Locking pliers need an upper jaw that stays rigid in the handle while a lower jaw closes on the work. The datum is the lower jaw's pivot, with the tips toward -x and the bite line on y = 0.

- The handle's cheeks are 6.7 mm apart, start at about x = -25, and can be drawn together by the rivets.
- Two 6 mm rivets at (-13.5, 12.3) and (16.5, 9).
- The handle's back leaves room up to y = 23 at x = -12 and y = 17.5 at x = 24.
- The lower jaw's boss reaches y = 6.6 between x = -7.5 and 7.5. Its heel needs a stop at y = 2, near x = 10.5.
- Its tip teeth are 90°, 1.6 mm apart, with crests at y = 0.3 from x = -62 to -55.6.
- Its cutting edge lands at y = 1.3, from x = -28 to -16.
- Clamp load: 6 kN upward at x = -39.5.
- It must hold round and hexagonal steel up to 34 HRC. 200,000 a year.

Teeth that bite 34 HRC steel must be much harder, and the jaw also bends, so it is a drop forging in 42CrMo4, hardened to 50 HRC. The parting lies in the middle plane, with 7° of draft.

The tang is ground to 6.6 mm, so the rivets can draw the cheeks tight on it. The front rivet carries 6 kN × 56 / 30 = 11.2 kN. At its hole the jaw is about 19 mm deep, and 6 kN × 26 mm gives a bending stress of about 400 MPa. The stress is highest over the lower jaw's boss, where the tang is only about 12 mm deep: at x = -3 the rear rivet's 5.2 kN × 19.5 mm gives about 720 MPa, with the draft and rounded edges counted. That is about half the yield strength of the hardened steel.

The tip has fine teeth offset by half a pitch, to mesh with the other jaw. Behind them, ten 2.6 mm pitches follow an arc centred on x = -39.5, so round work settles in the hollow on two neighbouring teeth. The toothed rim is 12.5 mm wide.

One broaching shape cuts the teeth and the flat anvil at y = 1.3. The underside of the tang is the stop for the lower jaw's heel.

CAD program (CadQuery, mm):

```python
"""Fixed jaw."""

from math import hypot, radians, sqrt, tan
import cadquery as cq

JAW_T = 6.4
CHANNEL = JAW_T + 0.3
TANG_T = CHANNEL - 0.1  # its rivets draw the cheeks tight on it, and the moving jaw keeps 0.2 of play
RIVET_HOLE = 6.15
JAW_REACH, THROAT_X, RIM_W, RIM_EDGE_R = 62, -28, 12.5, 0.6
FORGE_DRAFT, JAW_EDGE_R = 7, 2
FLANK_STOCK = 0.2
FINE_PITCH, FINE_TEETH = 1.6, 4
TOOTH_PITCH, TEETH = 2.6, 10
HOLLOW_X, HOLLOW_DEPTH = -39.5, 4.6
RIM = [(-62.5, -1.4, 1.5), (-62.5, 4, 3), (-52, 12.5, 18), (-36, 13, 14), (THROAT_X, 8.5, 6), (THROAT_X, 1.2, 1.5), (-40, 4.3, 30), (-55, -1.4, 6)]
ANVIL_Y = 1.3
TIP_GAP, ANVIL_END, ANVIL_STOCK = 0.2, -8.5, 0.7
STOP_Y = 2  # the tang's underside, on which the moving jaw's heel lands
TANG = [(-25, 21.5, 1), (0, 19.5, 60), (24, 14.5, 6), (22.5, STOP_Y, 6), (8.5, STOP_Y, 2.6), (4.5, 7.7, 7), (-5.5, 7.7, 7)]
FIXED_JAW = [(-60.5, 0, 2.6), (-60.5, 7, 8), (-46.5, 22, 45), (-26.5, 26.5, 2.6), *TANG, (-9.5, ANVIL_Y - ANVIL_STOCK, 3),
             (-30, ANVIL_Y - ANVIL_STOCK, 5), (-40, 8, 5)]
TANG_RIVETS = [(-13.5, 12.3), (16.5, 9)]


def outline(corners, z=0, inset=0):
    """A wire of straight sides, each corner rounded by its radius; the corners run clockwise."""
    wire = cq.Workplane("XY", origin=(0, 0, z))
    for i, (x, y, radius) in enumerate(corners):
        corner = cq.Vector(x, y)
        before = (cq.Vector(*corners[i - 1][:2]) - corner).normalized()
        after = (cq.Vector(*corners[(i + 1) % len(corners)][:2]) - corner).normalized()
        half_sin = hypot(before.x - after.x, before.y - after.y) / 2
        half_cos = (before + after).Length / 2
        inward = (before + after).normalized()
        center = corner + inward * (radius / half_sin)
        tangent = radius * half_cos / half_sin
        convex = before.cross(after).z > 0
        scale = (radius - inset if convex else radius + inset) / radius
        start, middle, end = (
            (center + (point - center) * scale).toTuple()[:2]
            for point in (corner + before * tangent, center - inward * radius, corner + after * tangent)
        )
        wire = wire.moveTo(*start) if i == 0 else wire.lineTo(*start)
        wire = wire.threePointArc(middle, end)
    return wire.close().val()


def prism(points, width=40):
    return cq.Workplane("XY").polyline(points).close().extrude(width / 2, both=True)


def band(x0, x1, y0, y1, width=40):
    return prism([(x0, y0), (x1, y0), (x1, y1), (x0, y1)], width)


def forged(corners, width, radius):
    """A slab with draft from the parting to both sides."""
    height = width / 2
    top = outline(corners, height, height * tan(radians(FORGE_DRAFT)))
    half = cq.Workplane(obj=cq.Solid.makeLoft([outline(corners), top], True))
    half = half.edges(">Z").fillet(radius)
    return half.union(half.mirror("XY"))


def broach_outline(side):
    """What the broach takes off the fixed (1) or moving (-1) jaw: 90 degree teeth, fine and meshing at the tip, then on a hollow arc."""
    tip, low = -JAW_REACH + (side > 0) * FINE_PITCH / 2, TIP_GAP / 2 - FINE_PITCH / 4
    crests = [(tip - TOOTH_PITCH, low), *((tip + i * FINE_PITCH, low) for i in range(FINE_TEETH + 1))]
    start, rise = crests[-1][0], HOLLOW_DEPTH - low
    radius = ((start - HOLLOW_X) ** 2 + rise**2) / (2 * rise)
    for i in range(1, TEETH + 1):
        x = start + i * TOOTH_PITCH
        crests.append((x, HOLLOW_DEPTH - radius + sqrt(radius**2 - (x - HOLLOW_X) ** 2)))
    points = [(crests[0][0], -15)]
    for (x0, y0), (x1, y1) in zip(crests, crests[1:]):
        points += [(x0, y0), ((x0 + x1 + y1 - y0) / 2, (y0 + y1 + x1 - x0) / 2)]
    x, y = crests[-1]
    throat = [(x + y - ANVIL_Y, ANVIL_Y), (ANVIL_END, ANVIL_Y), (ANVIL_END, -15)] if side > 0 else [(x, y), (THROAT_X, y), (THROAT_X, -15)]
    return [(x, side * y) for x, y in points + throat]


def fixed_forging():
    return forged(FIXED_JAW, TANG_T + 2 * FLANK_STOCK, JAW_EDGE_R).union(forged(RIM, RIM_W, RIM_EDGE_R))


def flanks(width):
    """What is ground off a jaw where it lies between the cheeks."""
    return band(THROAT_X, 30, -45, 30).cut(band(THROAT_X, 30, -45, 30, width))


rivet_holes = cq.Workplane("XY").pushPoints(TANG_RIVETS).circle(RIVET_HOLE / 2).extrude(20, both=True)

result = (
    fixed_forging()
    .cut(prism(broach_outline(1)))
    .cut(flanks(TANG_T))
    .cut(rivet_holes)
)
```
